The front wheel of a small rubber-tracked vehicle guides and tensions the track. Please design the disc that the track runs on; its hub exists.

From the wheel's axis and mid-plane: the track needs a running diameter of 198 mm. It has two rows of guide teeth, 22 mm high, with a 36 mm lane between them. The hub is 51.9 mm across, with an 82 mm flange whose face lies 4 mm inboard of the mid-plane. The flange has four M6 threads on a 68 mm circle.

Behind the wheel, level with the axis and 58 mm either side of it, are two M8 socket-head bolts that clamp the tensioner. A mechanic must reach them with the wheel and track in place.

The worst load is 1,850 N from the track. Stones, mud, water and sun. 200 a year, and there is no mould for it.

Mud and stones ask for something that neither rusts nor dents, and without a mould it has to come from bar. I turn it from PA6, then mill both sides.

At 32 mm wide it has 2 mm to the teeth on each side. Behind a 9 mm rim, pockets leave eight ribs, 6 mm wide, on a 6 mm web. Corners of 7 mm radius suit a stout cutter.

In the middle an 86 mm recess takes the hub's flange and leaves 8 mm of nylon, centred on the mid-plane. After chamfers its bore bears on 6 mm: 1,850 / (52 × 6) = 5.9 MPa, which nylon carries. The four screw holes are 10 mm, so that steel sleeves can take the preload under which nylon would creep.

Each pocket has an 18 mm hole at 58 mm radius. Turn the wheel until two of them lie level, and a key reaches both clamp bolts.

The model, in FreeCAD:

```python
"""Idler."""

import math

import FreeCAD as App
import Part
from FreeCAD import Vector

SIDES = (1, -1)
IDLER_D = 198
RIM_W = 32
RIM_CHAMFER = 2
IDLER_HUB = (52, 46)
IDLER_PCD = 68
IDLER_RECESS = 86
IDLER_SLEEVE = (6.4, 9.9, 8)
IDLER_RIBS, IDLER_RIB_W, IDLER_WEB, IDLER_POCKET, POCKET_R, KEY_HOLE = 8, 6, 6, (48, 90), 7, 18
SLEEVE_HOLE = 10
HUB_SCREWS = 4
CLAMP_AT = 58


def polar(r, angle, z=0):
    """The point at a radius and an angle in degrees about Z."""
    a = math.radians(angle)
    return Vector(r * math.cos(a), r * math.sin(a), z)


def half_section(points):
    """A (radius, z) outline, ready to revolve about Z."""
    return Part.Face(Part.makePolygon([Vector(r, 0, z) for r, z in [*points, points[0]]]))


def disc_section(d, width, recess, web, bore):
    """Outside and bore of a nylon disc, each from the outboard face to the middle."""
    r, end = d / 2, width / 2
    return [(r - RIM_CHAMFER, end), (r, end - RIM_CHAMFER)], [(recess / 2 + 1, end), (recess / 2, end - 1), (recess / 2, web / 2), (bore / 2 + 1, web / 2), (bore / 2, web / 2 - 1)]


def turned_disc(sizes):
    outside, bore = disc_section(*sizes)
    half = bore[::-1] + outside
    section = half_section(half + [(r, -z) for r, z in half[::-1]])
    return section.revolve(Vector(0, 0, 0), Vector(0, 0, 1), 360)


IDLER_DISC = (IDLER_D, RIM_W, IDLER_RECESS, IDLER_SLEEVE[2], IDLER_HUB[0])


def idler_pocket():
    """One pocket between two ribs, about the X axis."""
    inner, outer = IDLER_POCKET
    # half angles of the pocket where the rib's side meets each arc
    a_in, a_out = [180 / IDLER_RIBS - math.degrees(math.asin(IDLER_RIB_W / 2 / r)) for r in IDLER_POCKET]
    profile = Part.Wire([
        Part.makeLine(polar(inner, -a_in), polar(outer, -a_out)),
        Part.Arc(polar(outer, -a_out), polar(outer, 0), polar(outer, a_out)).toShape(),
        Part.makeLine(polar(outer, a_out), polar(inner, a_in)),
        Part.Arc(polar(inner, a_in), polar(inner, 0), polar(inner, -a_in)).toShape(),
    ])
    pocket = Part.Face(profile).extrude(Vector(0, 0, RIM_W))
    corners = [e for e in pocket.Edges if e.BoundBox.ZLength > RIM_W / 2]
    return pocket.makeFillet(POCKET_R, corners)


idler = turned_disc(IDLER_DISC)

pocket = idler_pocket()
pockets = []
for side in SIDES:
    z = IDLER_WEB / 2 if side > 0 else -IDLER_WEB / 2 - RIM_W
    for i in range(IDLER_RIBS):
        turn = App.Rotation(Vector(0, 0, 1), i * 360 / IDLER_RIBS)
        pockets.append(pocket.transformed(App.Placement(Vector(0, 0, z), turn).toMatrix()))
idler = idler.cut(pockets)

holes = []
for i in range(IDLER_RIBS):  # a key reaches the tensioner's clamp bolts through these
    holes.append(Part.makeCylinder(KEY_HOLE / 2, RIM_W, polar(CLAMP_AT, i * 360 / IDLER_RIBS, -RIM_W / 2)))
for i in range(HUB_SCREWS):
    holes.append(Part.makeCylinder(SLEEVE_HOLE / 2, RIM_W, polar(IDLER_PCD / 2, 45 + i * 360 / HUB_SCREWS, -RIM_W / 2)))
idler = idler.cut(holes)

result = idler
Part.show(result)
```
